A paste valve has a spare port that is opened only to drain the hopper. This part closes it the rest of the time.

- Mating ferrule: ISO 2852 type, 50.5 mm flange, with a silicone gasket whose bead runs on a 43.5 mm circle and needs a groove 1.6 mm deep and 1.2 mm in radius.
- Clamp: hinged, for 50.5 mm flanges with 20° backs. Behind the flanges its jaws reach in to 42.5 mm diameter.
- Pressure: normally the head of a full hopper, about 5 kPa. If paste leaks past the shut valve, up to 0.75 MPa.
- Contact with food; washed at up to 80 °C and taken off by hand.

One per machine, 300 a year.

Most of the face is set by the standard joint: a 50.5 mm flange, the gasket's groove on 43.5 mm and a 20° back for the clamp. What remains is to close the middle with a plate that is stiff and easy to clean.

It is a solid disc of 304, turned from bar, polished and passivated. The face towards the paste is flat inside the groove, with no pocket to hold residue. The rim is 2.85 mm thick. Behind the taper a 38 mm boss brings the total to 6.5 mm, and clears the clamp's jaws by 2.2 mm all round.

Treated as a plate resting on the gasket's circle, the centre sees 1.24 × 0.75 × (21.75 / 6.5)² = 10 MPa at the leak pressure, far below the steel's yield.

The model, in CadQuery:

```python
"""Blank cap."""

from math import cos, radians, sin, tan
import cadquery as cq

SMALL = (50.5, 43.5)
RIM_T = 2.85
TAPER = tan(radians(20))
BEAD_R = 1.2
BEAD_DEPTH = 1.6
BEAD_FLANK = radians(23)
NECK_D = 38

size = SMALL
d = NECK_D
length = 6.5

flange, bead = size
apex = BEAD_DEPTH - BEAD_R + BEAD_R / sin(BEAD_FLANK)
half = apex * tan(BEAD_FLANK)

# Bead groove: straight flanks, tangent to a round bottom
arc_x = BEAD_R * cos(BEAD_FLANK)
arc_z = BEAD_DEPTH - BEAD_R + BEAD_R * sin(BEAD_FLANK)
groove = (
    cq.Workplane("XZ")
    .moveTo(bead / 2 - half, 0)
    .lineTo(bead / 2 + half, 0)
    .lineTo(bead / 2 + arc_x, arc_z)
    .threePointArc((bead / 2, BEAD_DEPTH), (bead / 2 - arc_x, arc_z))
    .close()
    .revolve(360, (0, 0, 0), (0, 1, 0))
)

result = (
    cq.Workplane("XZ")
    .polyline([
        (0, 0),
        (flange / 2, 0),
        (flange / 2, RIM_T),
        (d / 2, RIM_T + (flange - d) / 2 * TAPER),
        (d / 2, length),
        (0, length),
    ])
    .close()
    .revolve(360, (0, 0, 0), (0, 1, 0))
    .cut(groove)
)
```
